This open-topped clip holds two 8 mm and eight 6 mm cables to a folding arm in 60 °C server exhaust, with about 3 N of cable in each. Datum is the clip's middle on the arm's outer face; x runs outward, y along the arm, z up. The arm is 1.21 mm sheet. It has two slots from y = −20 to −5, mirrored about z = 0: 2 mm high from z = 6.6, and 4.9 mm high up to y = −11. The arm's elbow, of the same sheet, has the same slots and window, but there the slots start at y = −17.6. A window 6 mm high runs from y = −4.7 to 10.3. The clip goes on and off here without tools. A separate lid turns on a 3 mm pin at x = 6.1, z = 12.6, leaving 12 mm of width for the clip's knuckle. The lid's cross bar, 38 to 41 mm out with its top at z = 1.9, must catch on the clip through a slot 7 mm wide. A support bar passes at z = −20.5. Each arm takes four of this hand, one of them on the elbow, 200,000 a year.

Snapping to the sheet and catching a lid both need walls that spring, so the clip is one PC-ABS moulding, which also stands 60 °C. Walls are 1.8 mm. Inside it is about 33 mm wide and 23 mm deep to the lid, for 327 mm² of cable.

Two hooks enter the slots' high ends and slide 6.3 mm until they grip behind the sheet with 0.2 mm of play. A tongue 5 mm wide, cut free in the back wall, then snaps a 0.8 mm barb into the window and bars the way back. Pressing it in frees the clip.

The outer wall stands free at its top, so it can flex. It carries a button 6.6 mm wide whose underside, at z = 2.1, catches the lid's cross bar. A knuckle 11.6 mm wide takes the lid's pin.

Draft of 0.6 degrees runs both ways from the hooks' ends, where the mould parts. Outside ribs stiffen floor and wall, and reach down to z = −18.2, clear of the bar.

The part in FreeCAD (millimetres):

```python
"""Clip body."""

import math

import FreeCAD as App
import Part
from FreeCAD import Vector

T = 1.21
PLAY = 0.2
PIN_D = 3
KEY_END = -5
KEY_L = 6
KEY_Z, KEY_W, KEY_ENTRY_W = 6.6, 2, 4.9
WINDOW_X = -4.7
CLIP_W, WALL, CLIP_R = 26.4, 1.8, 2
DRAFT = 0.6  # degrees
CLIP_LINE = [(0.9, 8), (0.9, -11.9), (11, -11.9), (11, -16.1), (39.4, -16.1), (39.4, -6), (36.1, -1.2), (36.1, 8.4)]  # middle of the wall; its rims are round
RIB_LINE = [(0.5, -11.5), (0.5, -15.1), (10.4, -15.1), (10.4, -16.9), (12.4, -18.2), (41.3, -18.2, 3.5), (40.1, -7), (39, -7)]  # its step is bevelled to ride over the bar
RIB_W, RIB_Y = 1.7, (3.9, 12.35)
HINGE, HINGE_R, HINGE_W = (6.1, 12.6), 3.2, 11.6
NECK_LINE = [(0.02, 7), (1.78, 7), (1.78, 11, 0.6), (4, 11), (4, 13.2), (0.02, 13.2, 2)]
HOOK_PLAY, HOOK_T, BARB, TONGUE_W, TONGUE_L, SLIT = 0.15, 1.6, 0.8, 5, 14.5, 1.2
CATCH_X, CATCH_Z, CATCH_W = 39.4, 2.1, 6.6
CATCH_LINE = [(36, CATCH_Z), (CATCH_X, CATCH_Z), (CATCH_X + 1, 9.1, 1.2), (36, 9.1)]

X, Y, Z = Vector(1, 0, 0), Vector(0, 1, 0), Vector(0, 0, 1)


def outline(across, corners, closed=True):
    """A polygon, upright along the axis across. A corner with a third number is rounded by that radius."""
    points = [across * corner[0] + Z * corner[1] for corner in corners]
    edges = []
    for i, corner in enumerate(corners):
        point = start = end = points[i]
        if corner[2:]:
            radius = corner[2]
            back = (points[i - 1] - point).normalize()
            ahead = (points[(i + 1) % len(points)] - point).normalize()
            half = back.getAngle(ahead) / 2
            start = point + back * (radius / math.tan(half))
            middle = point + (back + ahead).normalize() * (radius / math.sin(half) - radius)
            end = point + ahead * (radius / math.tan(half))
        if i:
            edges.append(Part.LineSegment(last, start).toShape())
        else:
            first = start
        if corner[2:]:
            edges.append(Part.Arc(start, middle, end).toShape())
        last = end
    if closed:
        edges.append(Part.LineSegment(last, first).toShape())
    return Part.Wire(edges)


def plate(corners, width):
    """A plate of the given width, centred on y = 0."""
    return Part.Face(outline(X, corners)).extrude(Y * width).translated(Y * (-width / 2))


PARTING = KEY_END - HOOK_PLAY  # the clip's draft runs both ways from the end of its hooks
TONGUE_Y = WINDOW_X + HOOK_PLAY
SLOPE = math.tan(math.radians(DRAFT))

clip_path = [CLIP_LINE[0], *[(x, z, CLIP_R) for x, z in CLIP_LINE[1:-1]], CLIP_LINE[-1]]


def clip_section(y):
    """The wall's outline at y, thinned by the draft."""
    thinning = abs(y - PARTING) * SLOPE
    return outline(X, clip_path, closed=False).makeOffset2D(WALL / 2 - thinning).translated(Y * y)


def drafted(corners, length):
    """A prism from the parting along y, narrowed by the draft.

    The corners are square and run counterclockwise in x and z.
    """
    inset = abs(length) * SLOPE
    points = [Vector(corner[0], corner[1], 0) for corner in corners]
    narrowed = []
    for i, corner in enumerate(corners):
        before = (points[i] - points[i - 1]).normalize()
        after = (points[(i + 1) % len(points)] - points[i]).normalize()
        turn = before.cross(after).z  # 1 at an outer corner, -1 at an inner one
        point = points[i] + (after - before) * (turn * inset)
        narrowed.append((point.x, point.y, *[radius - turn * inset for radius in corner[2:]]))
    sections = [
        outline(X, corners).translated(Y * PARTING),
        outline(X, narrowed).translated(Y * (PARTING + length)),
    ]
    faces = []
    for face in Part.makeLoft(sections, True, True).Faces:
        if isinstance(face.Surface, Part.BSplineSurface):  # a flat side, made a true plane
            rim = [vertex.Point for vertex in face.OuterWire.OrderedVertexes]
            face = Part.Face(Part.makePolygon([*rim, rim[0]]))
        faces.append(face)
    return Part.makeSolid(Part.Shell(faces))


body = Part.makeLoft([clip_section(PARTING), clip_section(-CLIP_W / 2)], True, True)
body = body.fuse(Part.makeLoft([clip_section(PARTING), clip_section(CLIP_W / 2)], True, True))

# hinge
front, back = HINGE_W / 2 + PARTING, HINGE_W / 2 - PARTING
hinge_end = Vector(HINGE[0], -HINGE_W / 2, HINGE[1])
hinge_parting = Vector(HINGE[0], PARTING, HINGE[1])
neck_front = Part.Face(outline(X, NECK_LINE)).extrude(Y * -front).translated(Y * PARTING)
barrel_front = Part.makeCylinder(HINGE_R, front, hinge_end, Y)
barrel_back = Part.makeCone(HINGE_R, HINGE_R - back * SLOPE, back, hinge_parting, Y)
body = body.multiFuse([
    neck_front,
    drafted(NECK_LINE, back),
    # turned so that the seams lie inside the neck
    barrel_front.rotated(hinge_parting, Y, -90),
    barrel_back.rotated(hinge_parting, Y, -90),
])
pin_hole = Part.makeCone(PIN_D / 2 + 0.06, PIN_D / 2 + 0.18, HINGE_W, hinge_end, Y)
body = body.cut(pin_hole)

# hooks
low, behind = KEY_Z + HOOK_PLAY, -T - PLAY
high, tip = KEY_Z + KEY_W - HOOK_PLAY, KEY_Z + KEY_ENTRY_W - 2 * HOOK_PLAY
hook = drafted(
    [(0.5, low), (0.5, high), (behind, high, 0.3), (behind, tip), (behind - HOOK_T, tip), (behind - HOOK_T, low, 1)],
    -(KEY_L - 2 * HOOK_PLAY),
)
body = body.multiFuse([hook, hook.mirror(Vector(0, 0, 0), Z)])

# ribs
cable_room = plate(clip_path, 2 * RIB_W)  # the room for the cables
rib = plate(RIB_LINE, RIB_W).cut(cable_room)
body = body.multiFuse([rib.translated(Y * (side * y)) for y in RIB_Y for side in (1, -1)])

# button, which the lid's cross bar passes and catches under
body = body.fuse(plate(CATCH_LINE, CATCH_W))

# snap tongue
inner, outer = TONGUE_W / 2, TONGUE_W / 2 + SLIT
root = TONGUE_Y + TONGUE_L
tongue_slit = Part.Face(outline(
    Y,
    [
        (root, outer, 0.5),
        (TONGUE_Y - SLIT, outer, 0.5),
        (TONGUE_Y - SLIT, -outer, 0.5),
        (root, -outer, 0.5),
        (root, -inner, 0.5),
        (TONGUE_Y, -inner, 0.5),
        (TONGUE_Y, inner, 0.5),
        (root, inner, 0.5),
    ],
)).extrude(X * (3 * WALL)).translated(X * -WALL)
barb_line = [(0.5, TONGUE_Y), (0.5, TONGUE_Y + 4.5), (-BARB, TONGUE_Y + 1), (-BARB, TONGUE_Y), (0.5, TONGUE_Y)]
barb = Part.Face(Part.makePolygon([Vector(x, y, -TONGUE_W / 2) for x, y in barb_line])).extrude(Z * TONGUE_W)
body = body.cut(tongue_slit).fuse(barb)

result = body.removeSplitter()
Part.show(result)
```
